- Needed: 10,000 a year of a ring that bites into a tube and keeps pressure from pushing it out of its fitting.
- Tube: annealed 316, 12.7 ±0.13 mm, 200 HV at most. It enters from the rear through a 13.0 mm hole and must not catch on the loose ring.
- Datum: the rear face of the sealing ferrule ahead. That ferrule has a cone at 45° to the axis, 15.0 mm across at the datum, narrowing forwards to 12.9 mm.
- Behind: a nut shoulder at 75° to the axis, 17.1 mm across at 2.6 mm from the datum and 13.0 mm at 3.2 mm.
- Around it: the nut's 17.1 mm chamber, which has to centre it.
- Loads: up to 26 kN from the shoulder in tightening; then 2.5 kN from the tube, once 10.1 kN.
- Dry, indoors, -23 to 204 °C.
- Heat treaters offer nitriding, vacuum and induction hardening; no low-temperature carburising.

A hard edge on a body that can bend is what the bite needs. Overaged 17-4PH gives a core that yields at 520 MPa, and nitriding gives the nose 65 HRC, 0.05 mm deep. Carburised 316 would resist corrosion better, but isn't on offer.

The nose is 0.3 mm thick at the tip with a 40° flank, so the tip meets the 45° cone first and turns inward. A recess in the bore, 14.0 mm at its deepest, leaves a 0.68 mm hinge behind it.

The flange spreads the nut's push. Its 75° driving face, 14.0 to 16.6 mm, has 62.5 mm² of projected area: 416 MPa at 26 kN. Ending the ring at the 15.3 mm wall would give about 870 MPa, well past yield.

At 16.9 mm the flange sags only 0.1 mm in the chamber, and a 13.5 mm lead-in to the 12.9 mm bore catches the tube.

The ring is turned nose outward, parted off long, and its heel finished in a second chucking.

The model, in CadQuery:

```python
"""Back ferrule: z runs rearward from the nose tip, 0.75 mm ahead of the sealing ferrule's rear face when finger-tight."""

from math import radians, tan
import cadquery as cq


def cone_length(small, large, angle):
    """Length of a cone between two diameters; angles are measured from the axis."""
    return (large - small) / 2 / tan(radians(angle))


TUBE_D = 12.7  # annealed 1/2 inch tube, ASTM A269, within 0.13
TUBE_BORE = TUBE_D + 0.2  # the ring's bore
BACK_L, BACK_NOSE_D, BACK_ANGLE = 3.8, 13.5, 40  # slimmer than the sealing ferrule's 45° cone, so the tip bites first
WALL_D, WALL_ROOT_D = 14.7, 15.3  # the wall widens toward the flange
FLANGE_D, FLANGE_FROM, HEEL_D = 16.9, 2.2, 14.0
DRIVE_D = 16.6  # chamfered from here, clear of the corner in the nut
RECESS_D, RECESS_FROM, RECESS_AT, RECESS_TO = 14.0, 1.0, 2.4, 3.0  # the hinge in the bore
ENTRY_D, ENTRY_FROM = 13.5, 3.3  # catches the tube wherever the loose ferrule lies in the nut
DRIVE_ANGLE = 75  # flange and nut shoulder
BACK_NOSE_TO = cone_length(BACK_NOSE_D, WALL_D, BACK_ANGLE)
DRIVE_FROM = BACK_L - cone_length(HEEL_D, DRIVE_D, DRIVE_ANGLE)
FLANGE_TO = DRIVE_FROM - cone_length(DRIVE_D, FLANGE_D, 45)


def turned(*corners):
    """A turned feature, from the (diameter, z) corners of its outline."""
    return (
        cq.Workplane("XZ")
        .polyline([(d / 2, z) for d, z in corners])
        .close()
        .revolve(360, (0, 0), (0, 1))
    )


# nose, tapered wall and flange
ferrule = turned(
    (TUBE_BORE, 0), (BACK_NOSE_D, 0), (WALL_D, BACK_NOSE_TO), (WALL_ROOT_D, FLANGE_FROM),
    (FLANGE_D, FLANGE_FROM), (FLANGE_D, FLANGE_TO), (DRIVE_D, DRIVE_FROM), (HEEL_D, BACK_L),
    (ENTRY_D, BACK_L), (TUBE_BORE, ENTRY_FROM),
)
# hinge recess
ferrule = ferrule.cut(turned((TUBE_BORE, RECESS_FROM), (RECESS_D, RECESS_AT), (TUBE_BORE, RECESS_TO)))

result = ferrule
```
